- Closes the battery case of a toy quadcopter over a soft lithium cell that may swell. Owners shouldn't be able to open it easily.
- Datum: middle of the craft, y aft, z from the floor.
- Case opening: 26.5 × 39.1 mm, centred on y 6.5. A partition at y 20.8 ends at z 21.05.
- Slots in the case's front and rear walls: 5.4 mm wide at x ±7.5, from z 21.05 to 21.85. The walls are 0.75 mm thick.
- Socket: 7.4 × 3.6 mm with two cut corners, upright through the lid at (−7.5, 23.2). Its flange bears on the lid from below, and every unplugging pulls it upward.
- Two foam cushions press on the lid at (0, −9.75) and (0, 16.25).
- The cell's top lies at z 20. A soft pad on it, 14 mm square and centred on (0, 3.7), presses on the lid from below.
- Free height above: up to z 22.85.
- 100,000 a year.

Height is scarce and the cell needs room to swell, so the lid is a flat plate 0.75 mm thick, sunk into the case, with no ribs underneath. PP bends enough to snap in, and the plate is injection moulded.

It measures 26.4 × 39 mm, 0.05 mm short of the case walls on each side. Four tabs, 5 mm wide, reach 0.45 mm into the slots. They slope on their undersides to let the lid snap in when pushed down, and their square tops resist lifting. The slopes start 19.45 mm from the lid's middle, 0.1 mm inside the case opening at each end, so the tabs slide in. Slopes that start at 19.6 mm, 0.05 mm outside the opening, would land on the rim.

Unplugging pulls the socket's flange up against this thin plate. A collar 0.9 mm high round the socket stiffens it there and leads the pull to the tab right behind. The collar ends at z 22.7, inside the free height.

The opening follows the socket's cut corners with 0.05 mm to spare, so the socket goes in only one way round. The plate is otherwise smooth where the cushions press.

The model, in CadQuery:

```python
"""Battery lid. A flat plate, sunk in the tray: its four tabs snap into the end walls, and nothing stands over the cell."""

import math
import cadquery as cq

THIN_WALL = 0.75
DRAFT = 1
PACK_W = 28
PACK_L = 40.6
PACK_Y = 6.5
PACK_R = 1.6
LID_TOP, LID_PLAY, LID_TAB_X, LID_TAB_W, LID_CATCH = 21.8, 0.05, 7.5, 5, 0.45  # one tab lies right behind the socket
LID_COLLAR_H = 0.9  # round the socket, it carries the pull of unplugging to that tab
LID_Z = LID_TOP - THIN_WALL
POWER_X = -7.5
POWER_Y = 23.2
POWER_W = 7.4
POWER_D = 3.6
POWER_KEY = 1.1


def lean(height, draft=DRAFT):
    return abs(height) * math.tan(math.radians(draft))


def slab(w, l, r, z0, z1, at=(0, 0), draft=DRAFT):
    """A rounded block, w x l at z0, that narrows by its draft toward z1."""
    inset = lean(z1 - z0, draft)
    start = cq.Sketch().rect(w, l).vertices().fillet(r).reset()
    end = cq.Sketch().rect(w - 2 * inset, l - 2 * inset).vertices().fillet(max(r - inset, 0.1)).reset()
    return (
        cq.Workplane("XY", origin=(*at, z0))
        .placeSketch(start, end.moved(cq.Location(cq.Vector(0, 0, z1 - z0))))
        .loft(ruled=True)
    )


def pack_outline(grow, z0, z1, draft=0.5):
    """The battery pack's outline, grown by grow."""
    return slab(PACK_W + 2 * grow, PACK_L + 2 * grow, PACK_R + grow, z0, z1, (0, PACK_Y), draft)


def power_outline(grow=0):
    """The battery socket's section; two cut corners are its key."""
    half, deep, key = POWER_W / 2 + grow, POWER_D / 2 + grow, POWER_KEY + 0.6 * grow
    return [(-half, -deep), (half - key, -deep), (half, key - deep), (half, deep - key), (half - key, deep), (-half, deep)]


edge, tip = PACK_L / 2 - THIN_WALL - LID_PLAY, PACK_L / 2 - THIN_WALL + LID_CATCH
lid = pack_outline(-THIN_WALL - LID_PLAY, LID_TOP, LID_Z, 5)

ramp = [(edge - 0.05, LID_Z), (tip, LID_TOP - 0.25), (tip, LID_TOP)]  # starts inside the case opening, to slide in past the rim
for x in (LID_TAB_X, -LID_TAB_X):
    tabs = (
        cq.Workplane("YZ", origin=(x, PACK_Y, 0))
        .polyline(ramp + [(-y, z) for y, z in reversed(ramp)])
        .close()
        .extrude(LID_TAB_W / 2, both=True)
    )
    lid = lid.union(tabs)

collar = slab(POWER_W + 2 * THIN_WALL + 0.4, POWER_D + 2 * THIN_WALL + 0.2, 0.5, LID_TOP, LID_TOP + LID_COLLAR_H, (POWER_X, POWER_Y))
socket = (
    cq.Workplane("XY", origin=(POWER_X, POWER_Y, LID_Z))
    .polyline(power_outline(0.05))
    .close()
    .extrude(THIN_WALL + LID_COLLAR_H)
)
lid = lid.union(collar).cut(socket)

result = lid
```
